A quadcopter's video unit sits on a thin deck above the flight boards. Three of these posts carry the deck.

- Holds the deck's underside 10 mm above the floor plate.
- An M2 screw comes up through the floor and reaches 3 mm into the post. Another comes down through the deck and reaches 2.9 mm. The lower one is undone for service.
- The front post's axis is 2.8 mm from the edge of a flight board, which sets the room around it.
- In a hard knock the deck pulls with 19 N in any direction, shared by the three posts.
- Constant motor vibration, outdoor use.
- 4,500 a year.

With 2.8 mm from axis to board, a 5 mm post leaves 0.3 mm. That is also a stock bar size, so the outside needs no turning and the lathe only faces, drills, taps and chamfers. I keep the full 5 mm because the end faces stop the post from rocking under a sideways knock. After the 0.3 mm edge chamfers each face is still 4.4 mm across.

Aluminium 6061-T6 takes an M2 thread that survives repeated service, which a plastic post of this size would not do as well. One M2 thread runs right through. The two screws use 5.9 mm of the 10 mm length and cannot meet, and the post has no wrong way up. A 0.15 mm chamfer leads the screw in at each end. The posts are tumbled to take off burrs, then anodised against wet grass.

The model, in CadQuery:

```python
"""Deck post."""

import cadquery as cq

M2 = 2
SINK = 0.15  # lead-in of a tapped hole
POST_D, POST_L, POST_EDGE = 5, 10, 0.3

result = (
    cq.Workplane("XY")
    .circle(POST_D / 2)
    .extrude(POST_L)
    .edges("%CIRCLE")
    .chamfer(POST_EDGE)
    .faces(">Z")
    .workplane()
    .hole(M2)
    .edges("%CIRCLE")
    .edges(cq.selectors.RadiusNthSelector(0))
    .chamfer(SINK)
)
```
